Each wheel of a pool robot turns on a short fixed axle that stands out from a plastic hull. x is measured outward from the robot's centre plane, in mm.

- The hull has a round socket of 11.8 diameter, from x 122 to 141.2. At its bottom, with its face at x 122, lies a trapped flat M5 nut, 4 thick.
- The wheel's two plastic bushes measure 11.95 inside once pressed in. Their outer faces are at x 141.5 and 165.6.
- The wheel must turn freely and must not come off.
- It has to come off with a screwdriver, from outside, through a 22 hole in the wheel's cover. A cap closes that hole at x 173.
- The worst radial load is 150 N at x 153.5.
- Chlorinated water and grit.
- 120,000 a year.

Plastic creeps under a clamped screw, so the axle itself takes the clamp force. It is a steel tube that bears on the nut at one end and on the screw's head at the other.

Stainless 316 resists pool water and gives the bushes a hard running surface. The part is round throughout, so it is turned, drilled and parted from bar.

The shank is 11.75 mm across, which leaves 0.2 mm of play in the bushes. It is 43.8 mm long, so the 19 mm head sits 0.2 mm outside the outer bush, keeps the wheel on and passes through the cover's hole. The 5.5 mm bore clears an M5 × 50 screw.

At the socket's mouth the load bends it with 150 × 12.3 = 1,850 N mm, or about 12 N/mm².

The model, in FreeCAD:

```python
"""Stub axle, drawn along z: z = 0 is the end that bears on the nut, at x 122, and z runs outward."""

import FreeCAD as App
import Part
from FreeCAD import Vector

AXLE_D, AXLE_BORE, AXLE_LENGTH, AXLE_HEAD = 11.75, 5.5, 43.8, (19, 2)  # 0.2 of play in the bushes once they are pressed in


def outline(points):
    corners = [Vector(x, 0, z) for x, z in points]
    return Part.Face(Part.makePolygon(corners + corners[:1]))


AXLE_PROFILE = [(AXLE_BORE / 2, 0), (AXLE_D / 2 - 0.5, 0), (AXLE_D / 2, 0.5), (AXLE_D / 2, AXLE_LENGTH), (AXLE_HEAD[0] / 2 - 0.3, AXLE_LENGTH), (AXLE_HEAD[0] / 2, AXLE_LENGTH + 0.3),
                (AXLE_HEAD[0] / 2, AXLE_LENGTH + AXLE_HEAD[1]), (AXLE_BORE / 2, AXLE_LENGTH + AXLE_HEAD[1])]

axle = outline(AXLE_PROFILE).revolve(Vector(0, 0, 0), Vector(0, 0, 1), 360)

result = axle
Part.show(result)
```
